The barrel of a pneumatic clamp hangs under a cover and carries a cushion block below. Datum: the bore's axis; depths count from the barrel's upper face.

- Cover: a slot 48.6 mm wide, x -28 to 39; M4 screws at x -22.5 and 32, y ±19.5, with heads below; a spigot 39.9 mm across and 2 long; round it, in a groove of the cover, a face O-ring 41.5 x 1.5 that seals on the barrel's upper face.
- Piston for a 40 mm bore, its working faces between 3 and 85 mm deep.
- Block, 60 x 54 mm, meets the barrel at 99 mm, with M5 screws at ±22.5, ±19.5. Its 39.9 mm spigot rises 14 mm and has an O-ring 9.5 to 12 mm up; air enters the spigot below that ring. A face O-ring 44 x 1.5 seals the joint.
- A G1/8 port on the +y side at x -14, 92 mm deep, in line with the cover's port.
- 6 bar; 100 a year.

The port must line up with the cover's, and a screwed-on tube would stop at any angle. So flange, tube and foot are one piece, milled and turned from 6061, and the four flange screws fix its direction. The flange is 8.5 mm thick and the tube has a 2 mm wall, where 6 bar makes 6 MPa.

In the foot the bore widens to 43 mm and forms a gallery round the block's spigot. The port opens there, so no seal touches its edge. The step into the gallery is a 20 degree cone, which also leads the piston seal and the spigot's O-ring into the bore. A shallow recess round the mouth takes the face O-ring.

Two cover screws sit straight above two of the foot's threads. I drill those two right through, so the key reaches the screws.

The part in CadQuery (millimetres):

```python
"""Round barrel. Flange, tube and foot in one piece, so that the foot stands square to the cover.

The bore's axis stands at x = 28, y = 0, and the barrel's upper face lies at z = -89; z points up.
"""

import math
import cadquery as cq

G18 = 9.728  # air port G1/8
PITCH = {3: 0.5, 4: 0.7, 5: 0.8, 6: 1, 8: 1.25, 10: 1.5, G18: 0.907}
CORE = {4: 3.3, 5: 4.2, 6: 5, 8: 6.8, 10: 8.5, G18: 8.8}
CLEAR = {4: 4.5, 5: 5.5, 6: 6.6, 8: 9, 10: 11}
LEAD = 0.5  # lead-in chamfer of bores and spigots
SEAL_LEAD = (20, 1.5)  # angle and length of the cone by which a seal enters its bore
FACE_SEAL = 1.15  # the depth of a groove for an O-ring of 1.5 between two faces
PORT_DEPTH, AIRWAY = 8, 4
FRONT = (0, -1, 0)
UP = (0, 0, 1)
BORE = 40
ROD_X = 28
BACK_X = 67
COVER_Y = 27
COVER_SCREWS = [(x, y) for x in (5.5, 60) for y in (-19.5, 19.5)]
BARREL_FLANGE = (24, 8.5)
BARREL_TOP = -89
TUBE_OD = 44
TUBE_BLEND = 2
FOOT_TOP = -163
FOOT_L = 60
FOOT_H = 25
FOOT_SCREWS = (ROD_X - COVER_SCREWS[0][0], COVER_SCREWS[1][1])
FOOT_THREAD = 11
FOOT_SEAM = FOOT_TOP - FOOT_H
GALLERY_D = 43
GALLERY_TOP = -178.7
BLOCK_SEAL = 47.6
FRONT_PORT_X, FRONT_PORT_Z, FRONT_AIR_Y = 14, (-82, -181), 10


def tapped(point, way, d, depth):
    """The tool for a tapped hole into the piece along a way, with the drill's cone at its end."""
    core, end = CORE[d] / 2, depth + 2 * PITCH[d]
    tip = end + core / math.tan(math.radians(59))
    drill = (
        cq.Workplane("XZ")
        .polyline([(0, 0), (d / 2, 0), (d / 2, depth), (core, depth), (core, end), (0, tip)])
        .close()
        .revolve(360, (0, 0, 0), (0, 1, 0))
    )
    return drill.val().moved(cq.Plane(origin=point, normal=way).location)


def lead_flare(length=SEAL_LEAD[1]):
    """How far a seal's lead-in widens a bore, on each side."""
    return length * math.tan(math.radians(SEAL_LEAD[0]))


foot_screws = [(ROD_X + i * FOOT_SCREWS[0], j * FOOT_SCREWS[1]) for i in (-1, 1) for j in (-1, 1)]
(half, thick), r, gallery, seat = BARREL_FLANGE, BORE / 2, GALLERY_D / 2, FOOT_SEAM + FACE_SEAL

foot = (
    cq.Workplane("XY", origin=(ROD_X, 0, FOOT_SEAM))
    .rect(FOOT_L, 2 * COVER_Y)
    .extrude(FOOT_H)
    .faces(">Z")
    .edges("|X")
    .chamfer(1.5)
)
flange = (
    cq.Workplane("XY", origin=(0, 0, BARREL_TOP - thick))
    .center(BACK_X / 2, 0)
    .rect(BACK_X, 2 * half)
    .extrude(thick)
)
tube = (
    cq.Workplane("XZ", origin=(ROD_X, 0, 0))
    .moveTo(0, BARREL_TOP)
    .lineTo(TUBE_OD / 2, BARREL_TOP)
    .lineTo(TUBE_OD / 2, FOOT_TOP + TUBE_BLEND)
    .tangentArcPoint((TUBE_BLEND, -TUBE_BLEND))
    .lineTo(COVER_Y - 2, FOOT_TOP)
    .lineTo(COVER_Y - 2, FOOT_SEAM)
    .lineTo(0, FOOT_SEAM)
    .close()
    .revolve(360, (0, 0, 0), (0, 1, 0))
)
bore = (
    cq.Workplane("XZ", origin=(ROD_X, 0, 0))
    .polyline([
        (0, BARREL_TOP),
        (r + LEAD, BARREL_TOP),
        (r, BARREL_TOP - LEAD),
        (r, GALLERY_TOP),
        (gallery, GALLERY_TOP - (gallery - r) / lead_flare(1)),
        (gallery, seat),
        (BLOCK_SEAL / 2, seat),
        (BLOCK_SEAL / 2, FOOT_SEAM),
        (0, FOOT_SEAM),
    ])
    .close()
    .revolve(360, (0, 0, 0), (0, 1, 0))
)
barrel = foot.union(flange).union(tube).cut(bore)

barrel = barrel.cut(
    cq.Workplane("XY", origin=(0, 0, BARREL_TOP))
    .pushPoints(COVER_SCREWS)
    .circle(CLEAR[4] / 2)
    .extrude(-thick)
)
for x, y in foot_screws:
    barrel = barrel.cut(tapped((x, y, FOOT_SEAM), UP, 5, FOOT_THREAD))
# the key for two cover screws goes through these
barrel = barrel.cut(
    cq.Workplane("XY", origin=(0, 0, FOOT_SEAM))
    .pushPoints(foot_screws[:2])
    .circle(CORE[5] / 2)
    .extrude(FOOT_H)
)
barrel = barrel.cut(tapped((FRONT_PORT_X, COVER_Y, FRONT_PORT_Z[1]), FRONT, G18, PORT_DEPTH - 1))
# it opens into the gallery, where no seal touches its edge
barrel = barrel.cut(
    cq.Workplane("XZ", origin=(FRONT_PORT_X, COVER_Y, FRONT_PORT_Z[1] - 1.5))
    .circle(AIRWAY / 2)
    .extrude(COVER_Y - FRONT_AIR_Y)
)

result = barrel
```
